Four thin motor cables, 2 to 3 mm each, climb in an open channel in the front of a robot's upper arm. They need a lid that keeps them in and holds them still, since they twist at the joint just below.

Datum: the shoulder axis at the arm's middle plane; z runs up the arm, y across it. The front face is flat from z 7 to 76 and from y -23 to 29. The channel spans y -7 to 9 and z -6 to 70. The arm has M3 threads at y 13.5, z 9 and at y -16, z 66.5. When the forearm folds down it comes close to this face above z 65, except near the second screw. Keep the lid within 3 mm of the face there.

The cables pull with a few newtons at most. One per arm, 50 arms a year; staff take it off to reach the wiring.

A flat lid with almost no load: PETG, 2 mm thick, printed flat and solid.

It covers y -19.5 to 17.5 and z 5 to 64, so it laps the channel by at least 8 mm on both sides and stops short of the folded forearm. The upper screw lies higher than that, so only a 7 mm wide ear runs up to it, on the side where the forearm leaves room. Two button-head M3 screws in 3.4 mm holes, at opposite corners, hold the plate.

The cables are gripped by the lid itself. At z 12.5, just above the joint, two slots of 2 x 3.5 mm stand 12 mm apart, both inside the channel's width. A cable tie goes through them and round the bundle, so twist from below ends there and doesn't work its way up the arm.

The model, in FreeCAD:

```python
"""Cable cover. Shuts the cables into the upper arm's front. A tie through its two slots grips them."""

import FreeCAD as App
import Part
from FreeCAD import Vector

CLEAR = {3: 3.4}  # clearance holes, ISO 273 medium
TIE_SLOT = (3.5, 2)
ARM_HALF = 24.5
CABLE_WAY_Y = (-7, 9)
LID_T, LID_Y, LID_Z, LID_R, LID_EAR, LID_TIE_Z = 2, (-19.5, 17.5), (5, 64), 3, 7, 12.5  # the cable cover ends under the folded forearm
X = Vector(1, 0, 0)
FIX = {
    "cable cover": [(13.5, 9), (LID_Y[0] + LID_EAR / 2, 66.5)],
}

# Outline in y and z, with a round ear about the upper screw
(y0, y1), (z0, z1) = LID_Y, LID_Z
y, z = FIX["cable cover"][1]
outline = [Vector(ARM_HALF, *p) for p in [(y0, z), (y0, z0), (y1, z0), (y1, z1), (y0 + LID_EAR, z1), (y0 + LID_EAR, z)]]
edges = [Part.LineSegment(a, b).toShape() for a, b in zip(outline, outline[1:])]
edges.append(Part.Arc(outline[-1], Vector(ARM_HALF, y, z + LID_EAR / 2), outline[0]).toShape())
lid = Part.Face(Part.Wire(edges)).extrude(X * LID_T)

# Round the three corners away from the ear
corners = [Vector(ARM_HALF + LID_T / 2, *p) for p in [(y0, z0), (y1, z0), (y1, z1)]]
lid = lid.makeFillet(LID_R, [e for e in lid.Edges if any(e.CenterOfMass.distanceToPoint(c) < 0.001 for c in corners)])

# Tie slots, at the sides of the cable way
for y, s in zip(CABLE_WAY_Y, (-1, 1)):
    corner = Vector(ARM_HALF - 1, y - s * TIE_SLOT[1] / 2 - TIE_SLOT[1] / 2, LID_TIE_Z - TIE_SLOT[0] / 2)
    lid = lid.cut(Part.makeBox(LID_T + 2, TIE_SLOT[1], TIE_SLOT[0], corner))

# Screw holes
for y, z in FIX["cable cover"]:
    lid = lid.cut(Part.makeCylinder(CLEAR[3] / 2, LID_T + 2, Vector(ARM_HALF - 1, y, z), X))

result = lid
Part.show(result)
```
